- Sits inside a servo motor's housing, holds the shaft's rear bearing and gives the brake a face to rub on.
- Datum: the housing's shoulder; plus is toward the brake.
- Housing: bore 120 mm on the plus side, 104 mm on the other. Four M4 threads in the shoulder, on a 112 mm circle.
- Bearing 20 x 42 x 12, from -9 to +3. It must slide as the shaft grows, under a wave washer squeezed to 2 mm. Radial load up to 1.3 kN.
- Brake: a lined disc, 79 mm across, presses on a face at +8 with 8 N m. Its magnet hangs on three M5 screws on a 90 mm circle.
- Motor leads pass at a radius of 54.5 mm, through an 8 mm way midway between two of the M4 threads.
- Winding ends reach to -11 and leave 76 mm free inside.
- 900 a year.

The brake decides the material. Its lining rubs straight on this piece, so I use C45 and save a separate friction plate. Steel also grows with the bearing ring, so the sliding fit stays as it was made.

The shield is turned as an 8 mm disc with a hub 56 mm across, which stops 1 mm short of the winding ends. The disc's rim, 119.98 mm, centres it in the housing.

The bearing's bore is 42.03 mm and open toward the rotor, so the shaft goes in with its bearings already on. At +5 it ends at a shoulder, which leaves 2 mm behind the bearing for the wave washer.

Three M5 threads for the magnet go right through the disc. They lie 3 mm outside the lining's track. Four 4.5 mm holes and the 8 mm way for the leads complete it. Sharp edges on the way could cut the leads' insulation, so both are rounded to 0.5 mm. Only 1.5 mm of metal is left to the rim, and the rim's chamfer takes 0.5 mm of it, so no more than that.

CAD program (build123d, mm):

```python
"""Rear shield. z counts from the motor's flange face toward the brake; the housing's shoulder, the brief's datum, is at z = 102."""

from collections import namedtuple
from functools import cache
from math import acos, atan2, cos, degrees, hypot, radians, sin, tan
from build123d import *

PZ = (0, 0, 1)
UNDER = (Align.CENTER, Align.CENTER, Align.MAX)
PITCH = {3: 0.5, 4: 0.7, 5: 0.8, 6: 1, 8: 1.25, 10: 1.5, 12: 1.75, 16: 2, 20: 2.5}  # ISO 261 coarse
CLEAR = {3: 3.4, 4: 4.5, 5: 5.5, 6: 6.6, 8: 9, 10: 11, 12: 13.5, 16: 18.5}
CAP_HEAD = {3: (5.5, 2.5), 4: (7, 3), 5: (8.5, 4), 6: (10, 5), 8: (13, 6), 10: (16, 8), 12: (18, 10)}  # ISO 4762: head, key
Turned = namedtuple("Turned", "start outside inside edge grooves threads ramps fillets", defaults=((), 0.5, (), (), (), ()))
Holes = namedtuple("Holes", "at out d depth kind through sink pitch", defaults=("drill", True, None, None))
Seat = namedtuple("Seat", "at out d depth cored fit", defaults=(0, False))
Flat = namedtuple("Flat", "at out along length width depth")
Slot = namedtuple("Slot", "at out along length width depth")
Lead = namedtuple("Lead", "at out d size angle", defaults=(45,))
Groove = namedtuple("Groove", "at out d width bore")
Rim = namedtuple("Rim", "at out d depth", defaults=(2,))


def polar(r, angle, centre=(0, 0)):
    return centre[0] + r * cos(radians(angle)), centre[1] + r * sin(radians(angle))


def ring(circle, count, start=0, centre=(0, 0)):
    return [polar(circle / 2, start + 360 * k / count, centre) for k in range(count)]


def both(v, centre=0):
    return centre - v, centre + v


def level(points, z):
    return [(x, y, z) for x, y in points]


def clear(at, out, screw, depth, sink=0):
    return Holes(at, out, CLEAR[screw], depth, sink=(CAP_HEAD[screw][0] + (1 if screw < 8 else 2), sink) if sink else None)


def tapped(at, out, d, depth, through=False, pitch=None):
    return Holes(at, out, d, depth, "tap", through, None, pitch or PITCH[d])


RING_SLIP = 0.03
TRUE = 0.02  # play of the pilots that line up gears, bearings and resolvers
RAMP, RAMP_ANGLE = 2, 30  # the lead-in of an O-ring or a seal's lip
REAR_BORE = 120
SHIELD_SEAT = 102
BRAKE_AT = 110
REAR_BEARING_AT = 93
WAVE_AT, WAVE_HIGH = REAR_BEARING_AT + 12, 2  # the wave washer behind the floating bearing, 4 high when free
SHIELD_BOLTS = ring(112, 4)
BRAKE_BOLTS = ring(90, 3, 30)
LEAD_WAY, LEAD_WAY_D = polar(54.5, -45), 8
LEAD_WAY_ROUND = 0.5  # of both its edges, which the leads bend over
REAR_SHIELD = Turned(REAR_BEARING_AT - 1, [(56, SHIELD_SEAT), (REAR_BORE - TRUE, BRAKE_AT)], [(42 + RING_SLIP, WAVE_AT + WAVE_HIGH), (33, BRAKE_AT)])
REAR_SHIELD_CUTS = [clear(level(SHIELD_BOLTS, BRAKE_AT), PZ, 4, 8), tapped(level(BRAKE_BOLTS, BRAKE_AT), PZ, 5, 8, True), Holes([(*LEAD_WAY, BRAKE_AT)], PZ, LEAD_WAY_D, 8)]


def belt(*wheels):
    """The outline of a belt laid anticlockwise round circles (x, y, radius)."""
    normals = [degrees(atan2(b[1] - a[1], b[0] - a[0]) - acos((a[2] - b[2]) / hypot(b[0] - a[0], b[1] - a[1]))) for a, b in zip(wheels, wheels[1:] + wheels[:1])]
    with BuildSketch() as outline:
        with BuildLine():
            for k, (a, b) in enumerate(zip(wheels, wheels[1:] + wheels[:1])):
                come, go = normals[k - 1], normals[k]
                ThreePointArc(polar(a[2], come, a), polar(a[2], come + (go - come) % 360 / 2, a), polar(a[2], go, a))
                Line(polar(a[2], go, a), polar(b[2], go, b))
        make_face()
    return outline.sketch


def corners(*points):
    """A polygon, anticlockwise, with corners (x, y) or (x, y, radius)."""
    with BuildSketch() as outline:
        Polygon(*[p[:2] for p in points], align=None)
        for p in points:
            if len(p) == 3:
                fillet(outline.vertices().sort_by_distance((*p[:2], 0))[0], p[2])
    return outline.sketch


def half_section(piece):
    """The (radius, z) outline of a turned piece, with a lead-in chamfer on every outside corner."""
    def steps(rows):
        starts = [piece.start, *(z for _, z in rows)]
        return [(d / 2, z) for (d, end), start in zip(rows, starts) for z in (start, end)]
    sharp = [Vector(p) for p in steps(piece.outside) + steps(piece.inside or [(0, piece.outside[-1][1])])[::-1]]
    points = []
    for before, p, after in zip(sharp[-1:] + sharp, sharp, sharp[1:] + sharp[:1]):
        come, go = p - before, after - p
        back = on = round(min(piece.edge, 0.4 * come.length, 0.4 * go.length), 1)
        if (round(2 * p.X), p.Y) in piece.ramps:
            back, on = (RAMP * tan(radians(RAMP_ANGLE)) if side.X else RAMP for side in (come, go))
        points += [p - come.normalized() * back, p + go.normalized() * on] if p.X and on and come.cross(go).Z > 0 else [p]
    return [(round(p.X, 4), round(p.Y, 4)) for p in points]


def turned(piece):
    with BuildPart() as body:
        with BuildSketch(Plane.XZ) as outline:
            Polygon(*half_section(piece), align=None)
            for z, radius in piece.fillets:
                fillet(outline.vertices().filter_by_position(Axis.Y, *both(0.01, z)).sort_by(Axis.X)[0], radius)
            for d, z0, z1 in piece.grooves:
                over = next(size for size, end in piece.outside if end >= z1)
                with Locations((d / 2, z0)):
                    Rectangle((over - d) / 2, z1 - z0, align=Align.MIN, mode=Mode.SUBTRACT)
        revolve(axis=Axis.Z)
    return body.part


def toward(at, out):
    return Plane(origin=at, z_dir=out).location


def machine(*cuts):
    """Cuts faces, seats and holes into the part that is being built."""
    for cut in cuts:
        if isinstance(cut, Flat):
            with Locations(Plane(origin=cut.at, x_dir=cut.along, z_dir=cut.out).location):
                Box(cut.length, cut.width, cut.depth, align=UNDER, mode=Mode.SUBTRACT)
            continue
        if isinstance(cut, Slot):
            extrude(Plane(origin=cut.at, x_dir=cut.along, z_dir=cut.out) * belt(*[(x, 0, cut.width / 2) for x in both((cut.length - cut.width) / 2)]), -cut.depth, dir=cut.out, mode=Mode.SUBTRACT)
            continue
        if isinstance(cut, Rim):
            section = corners((cut.d / 2 - cut.depth, cut.depth), (cut.d / 2 + cut.depth, -cut.depth), (cut.d / 2 + cut.depth, cut.depth))
            add(toward(cut.at, cut.out) * Solid.revolve((Plane.XZ * section).face(), 360, Axis.Z), mode=Mode.SUBTRACT)
            continue
        if isinstance(cut, (Lead, Groove)):
            with Locations(toward(cut.at, cut.out)):
                if isinstance(cut, Lead):
                    Cone(*both(cut.size * tan(radians(cut.angle)), cut.d / 2), 2 * cut.size, align=UNDER, mode=Mode.SUBTRACT)
                else:
                    Cylinder(cut.d / 2, cut.width, align=UNDER, mode=Mode.SUBTRACT)
            continue
        r, places = cut.d / 2, [cut.at] if isinstance(cut, Seat) else cut.at
        if isinstance(cut, Seat):
            mouth = [(r, -0.5), (r + 0.5, 0)] if cut.fit else [(r, 0)]
        else:
            mouth = [(r, -cut.sink[1]), (cut.sink[0] / 2, -cut.sink[1]), (cut.sink[0] / 2, 0)] if cut.sink else [(r, 0)]
        hole = Solid.revolve((Plane.XZ * corners((0, -cut.depth), (r, -cut.depth), *mouth, (0, 0))).face(), 360, Axis.Z)
        with Locations(*[toward(p, cut.out) for p in places]):
            add(hole, mode=Mode.SUBTRACT)


def finished(blank, cuts=(), square=0):
    """A blank with its machined features, and four flats if it is square."""
    with BuildPart() as piece:
        add(turned(blank) if isinstance(blank, Turned) else blank)
        if square:
            Box(square, square, 1000, mode=Mode.INTERSECT)
        machine(*cuts)
    return piece.part


@cache
def make_rear_shield():
    with BuildPart() as shield:
        add(finished(REAR_SHIELD, REAR_SHIELD_CUTS))
        fillet(shield.edges().filter_by(GeomType.CIRCLE).filter_by(lambda edge: abs(edge.radius - LEAD_WAY_D / 2) < 0.01), LEAD_WAY_ROUND)
    return shield.part


result = make_rear_shield()
```
